Background: a flat plate screens the motor in a robot's wrist, held by screws at its front end only. Wanted is the wall round the plate's edge, which also steadies its free end.

Sizes from the wrist axis (x rearward, z up); depth from the plate's back.
- Plate corners (x, z, radius): (−72, −107, 0), (−36, −123, 50), (123, −123, 119), (123, 123, 119), (−32, 123, 60), (−72, 98, 0).
- Ahead of x = −72 stands the wrist's nose, round, 176 mm across, its middle at z = 0 and depth 102. The gripper's three lines leave forward beneath it, close to the plate.
- A post ends in a flat, 18 mm across, at z = −121.5. Its M6 thread is at x = −12, depth 109.
- A cable gland begins at depth 122.
- As the wrist bends, the wall passes a fixed neighbour 145 mm from the axis.
- A hand pushes with 50 N.
- Quantity: 400 a year, without press tools.

One strip does it: 1.52 mm DC01, cut by laser, rolled, welded to the plate and powder coated with it. At about 543 mm long and 121 mm deep it weighs 0.8 kg, little for the wrist to carry.

It follows the plate's edge with its outer skin and stays open in front. The round nose covers the middle of that opening but not its corners. The gripper's lines need the lower one; the upper one passes a ball of about 43 mm, so fingers can reach the motor. Nothing moves there, but the motor must cool before anyone reaches in. The strip's farthest point lies 129 mm from the axis, so it passes the neighbour with 16 mm to spare. The 121 mm depth covers the motor's flank and stops just short of the gland.

The underside lies at z = −123. Less the sheet's thickness, that is the height of the post's flat, so the band rests on it without a bracket. It is straight from x = −25 to 4, which gives the screw a flat seat. The hole there is 8 mm for an M6 screw, because welding will pull the band a little.

The part in FreeCAD (millimetres):

```python
"""Wrist guard band. y = 0 is the nose's middle; the plate's back lies at y = -101.96, and depth runs from there toward +y."""

import math
import FreeCAD as App
import Part
from FreeCAD import Vector

THIN = 1.52
THICK = 3.04
CLEAR = {3: 3.4, 4: 4.5, 5: 5.5, 6: 6.6, 8: 9, 10: 11, 12: 13.5, 16: 17.5, 20: 22}
DOWN = Vector(0, 0, -1)
NEAR = Vector(0, -1, 0)


def across(y):
    """The plane through y that the side views are drawn in: sketch x is x, sketch y is z, its normal points to the near side."""
    return App.Placement(Vector(0, y, 0), App.Rotation(Vector(1, 0, 0), 90))


def turn_at(a, b, c):
    """The directions into and out of corner b, and the angle by which the line turns left there."""
    u = Vector(b[0] - a[0], b[1] - a[1], 0).normalize()
    v = Vector(c[0] - b[0], c[1] - b[1], 0).normalize()
    return u, v, math.atan2(u.cross(v).z, u.dot(v))


def outline(*corners):
    """A flat face through corners (x, y) or (x, y, radius)."""
    runs = []
    for a, b, c in zip([corners[-1], *corners], corners, [*corners[1:], corners[0]]):
        point, r = Vector(b[0], b[1], 0), b[2] if len(b) > 2 else 0
        u, v, turn = turn_at(a, b, c)
        leg = r * math.tan(abs(turn) / 2)
        if r:
            middle = point + (v - u).normalize() * (r / math.cos(turn / 2) - r)
            runs.append((point - u * leg, middle, point + v * leg))
        else:
            runs.append((point,))
    edges = []
    for run, following in zip(runs, runs[1:] + runs[:1]):
        if len(run) > 1:
            edges.append(Part.Arc(*run).toShape())
        if (following[0] - run[-1]).Length > 1e-6:
            edges.append(Part.LineSegment(run[-1], following[0]).toShape())
    return Part.Face(Part.Wire(edges))


def strip(corners, t):
    """The section of bent sheet: one skin runs through the corners (x, y, radius), the metal lies on its left."""
    left = lambda u: Vector(-u.y, u.x, 0)
    first, last = turn_at(*corners[:3])[0], turn_at(*corners[-3:])[1]
    start = Vector(corners[0][0], corners[0][1], 0) + left(first) * t
    end = Vector(corners[-1][0], corners[-1][1], 0) + left(last) * t
    other = [(start.x, start.y)]
    for a, b, c in zip(corners, corners[1:], corners[2:]):
        u, v, turn = turn_at(a, b, c)
        point = Vector(b[0], b[1], 0) + (left(u) + left(v)).normalize() * (t / math.cos(turn / 2))
        other.append((point.x, point.y, b[2] - math.copysign(t, turn)))
    other.append((end.x, end.y))
    return outline(*corners, *other[::-1])


def pierced(shape, spots, d, depth=15):
    """Holes that the laser cuts, or that a bought part comes with."""
    for s in spots:
        shape = shape.cut(Part.makeCylinder(d / 2, depth + 1, s + DOWN, Vector(0, 0, 1)))
    return shape


WRIST_GUARD_Y, WRIST_GUARD_DEEP = -105, 124
WRIST_GUARD = [(-72, -107), (-36, -123, 50), (123, -123, 119), (123, 123, 119), (-32, 123, 60), (-72, 98)]
WRIST_BAND_SCREW = Vector(-12, 7, WRIST_GUARD[1][1] + THIN)
y = WRIST_GUARD_Y
corners = WRIST_GUARD
deep = WRIST_GUARD_DEEP
screws = [WRIST_BAND_SCREW]

section = strip(corners, THIN)
section.Placement = across(y + deep)
band = section.extrude(NEAR * (deep - THICK))
band = pierced(band, [s + DOWN * THIN for s in screws], CLEAR[6] + 1.4)

result = band
Part.show(result)
```
